This part joins the wrist flange of a small robot hand to the hand's frame. 500 are needed a year. Datum: wrist axis and end face, z toward the fingers, y to the back of the hand.

- Below, at z 11.6, it rests on a light ring. Four flange posts, 4 mm across, rise 0.6 mm higher on a 29 mm circle at 45°, and M2 screws come up through them to z 16.
- Above, at z 15.2, sits the frame, with M2 threads at (±6, 5) and (±9, −1) and a 2 mm dowel at (0, 5), which stands out 2.2 mm.
- A circuit board's top lies at z 10.6. Its two screw heads at (±9.2, 2.6) are 3.2 mm across and reach z 11.9. The dowel must never touch the board.
- An eight-wire lead and its plug pass through, on the palm side of the axis. The plug's header stands on the board, 10 mm wide, from y −1.8 to −6.05 and up to z 13.5; the plug reaches y −7.6.
- A soft palm pad is bonded to the rim. On the side away from the thumb a shell reaches down, to 16.3 mm from the axis. Behind y 5.2, and on the thumb's side already behind y 0, the shell of the hand's back closes round the rim, about 17.3 mm from the axis.
- Load: 150 N pull along z, at y −9.

The two faces set the thickness at 3.6 mm. At this volume the plate is milled from 6061-T6, which is strong enough. The pull lies in front of the frame's screws, so it tips the frame. About the rear pair, the front pair takes 150 × 14 / 6 = 350 N, and each M2 screw (2.07 mm²) sees 175 / 2.07 = 85 MPa, which any steel screw bears. The flange's two front screws hold 70 N each, 9.25 mm from that pair, and bend the plate on each side of the window with 70 × 9.25 = 650 N mm. Less the counterbore, a section of 5.8 × 3.6 mm is left there (12.5 mm³), so it sees 52 MPa, against 240 MPa at yield.

Four 4.1 mm seats, 0.6 mm deep, drop over the flange's posts and locate the plate. They leave 3 mm of M2 thread above them. The seat at (−10.25, −10.25) breaks out through the narrowed rim by 0.35 mm; the rest of its wall and the other three seats still locate the plate. The frame's screws go in from below, in counterbores 1.55 mm deep, so 2.05 mm of metal stays under their heads. The heads are 2 mm high, so they stand out 0.45 mm and end 0.55 mm above the board, which can carry no parts under them. Two shallow recesses clear the board's screw heads.

The dowel hole is blind and leaves a 0.7 mm floor, so the dowel can't drop onto the board. A window of 12.4 × 13.8 mm lets the lead through.

The rim is 34.5 mm across, shifted 0.15 mm toward the palm to meet the pad. Beside the shell it narrows to 32.4 mm.

The part in FreeCAD (millimetres):

```python
"""Wrist plate. Joins the frame to the flange, and carries the lower edge of the palm pad"""

import math
import FreeCAD as App
import Part
from FreeCAD import Vector

LEAD = 0.3
FAR = 60  # reaches through any piece
CLEAR = {1.6: 1.8, 2: 2.2, 2.5: 2.7}  # clearance holes
HEAD_SEAT = {1.6: 3.5, 2: 4.2, 2.5: 5}  # counterbores for cap screws
DOWEL_D = 2
DOWEL_SLIP = 2.02  # for ISO 2338 m6 dowels, which are set with retaining compound on one side and slide into the other
RING_Z = 10.6
RING_H = 1
PALM_Z = RING_Z + RING_H
WRIST_PCD = 29
POST_D = 4
POST_H = 0.6
WRIST_BOARD_HOLES = [(-9.2, 2.6), (9.2, 2.6)]
PLATE_D, PLATE_SHIFT, PLATE_T = 34.5, -0.15, 3.6  # its rim is shifted in y to meet the palm pad
PLATE_NARROW_D, PLATE_NARROW_FROM = 32.4, 230  # where the palm shell reaches down beside it
PLATE_SCREWS, PLATE_DOWEL, PLATE_WINDOW = [(-6, 5), (6, 5), (-9, -1), (9, -1)], (0, 5), (-6.2, 6.2, -12, 1.8)
PLATE_DOWEL_L, PLATE_DOWEL_DRILLED = 2.35, 2.9  # blind, so that the dowel can't reach the wrist board
PARTING_Y = 5.2
FRAME_Z = PALM_Z + PLATE_T

UP, DOWN = Vector(0, 0, 1), Vector(0, 0, -1)


def rect(u0, u1, v0, v1, r, height):
    """A block from z = 0 with rounded upright edges."""
    block = Part.makeBox(u1 - u0, v1 - v0, height, Vector(u0, v0, 0))
    return block.makeFillet(r, [e for e in block.Edges if e.BoundBox.ZLength > height / 2])


def bore(shape, d, at, way, depth, lead=0):
    """Cuts a round hole from at, with a lead-in if it is a seat."""
    tool = Part.makeCylinder(d / 2, depth - lead, at + way * lead, way)
    if lead:
        tool = tool.fuse(Part.makeCone(d / 2 + lead, d / 2, lead, at, way))
    return shape.cut(tool)


def swung(point, degrees):
    """A point (x, y) turned about z; positive is from x toward y."""
    c, s = math.cos(math.radians(degrees)), math.sin(math.radians(degrees))
    return (point[0] * c - point[1] * s, point[0] * s + point[1] * c)


WRIST_SCREWS = [(WRIST_PCD / 2 * math.cos(a), WRIST_PCD / 2 * math.sin(a)) for a in (math.radians(45 + 90 * k) for k in range(4))]
PLATE_SEAT_Z, POST_SEAT_D = PALM_Z + 1.55, POST_D + 0.1

plate = Part.makeCylinder(PLATE_D / 2, PLATE_T, Vector(0, PLATE_SHIFT, PALM_Z))

corners = [(0, 0), (0, PARTING_Y + 1), (-FAR, PARTING_Y + 1), swung((FAR, 0), PLATE_NARROW_FROM), (0, 0)]
beside = Part.Face(Part.makePolygon([Vector(x, y, 0) for x, y in corners])).extrude(Vector(0, 0, FAR))
beside = beside.cut(Part.makeCylinder(PLATE_NARROW_D / 2, FAR))
# the two upright edges where the sides meet the narrower rim
inner = [
    e for e in beside.Edges
    if e.BoundBox.ZLength > FAR / 2 and math.hypot(e.CenterOfMass.x, e.CenterOfMass.y) < PLATE_NARROW_D / 2 + 0.1
]
plate = plate.cut(beside.makeFillet(1.55, inner))

plate = plate.cut(rect(*PLATE_WINDOW, 1.55, FAR))
for x, y in WRIST_SCREWS:
    plate = bore(plate, 2, Vector(x, y, PALM_Z), UP, PLATE_T)
    plate = bore(plate, POST_SEAT_D, Vector(x, y, PALM_Z), UP, POST_H)
for x, y in WRIST_BOARD_HOLES:
    plate = bore(plate, HEAD_SEAT[1.6], Vector(x, y, PALM_Z), UP, POST_H)
for x, y in PLATE_SCREWS:
    plate = bore(plate, CLEAR[2], Vector(x, y, FRAME_Z), DOWN, 6)
    plate = bore(plate, HEAD_SEAT[2], Vector(x, y, PLATE_SEAT_Z), DOWN, 6)
plate = bore(plate, DOWEL_SLIP, Vector(*PLATE_DOWEL, FRAME_Z), DOWN, PLATE_DOWEL_L, LEAD)
plate = bore(plate, DOWEL_D - 0.1, Vector(*PLATE_DOWEL, FRAME_Z), DOWN, PLATE_DOWEL_DRILLED)

result = plate.removeSplitter()
Part.show(result)
```
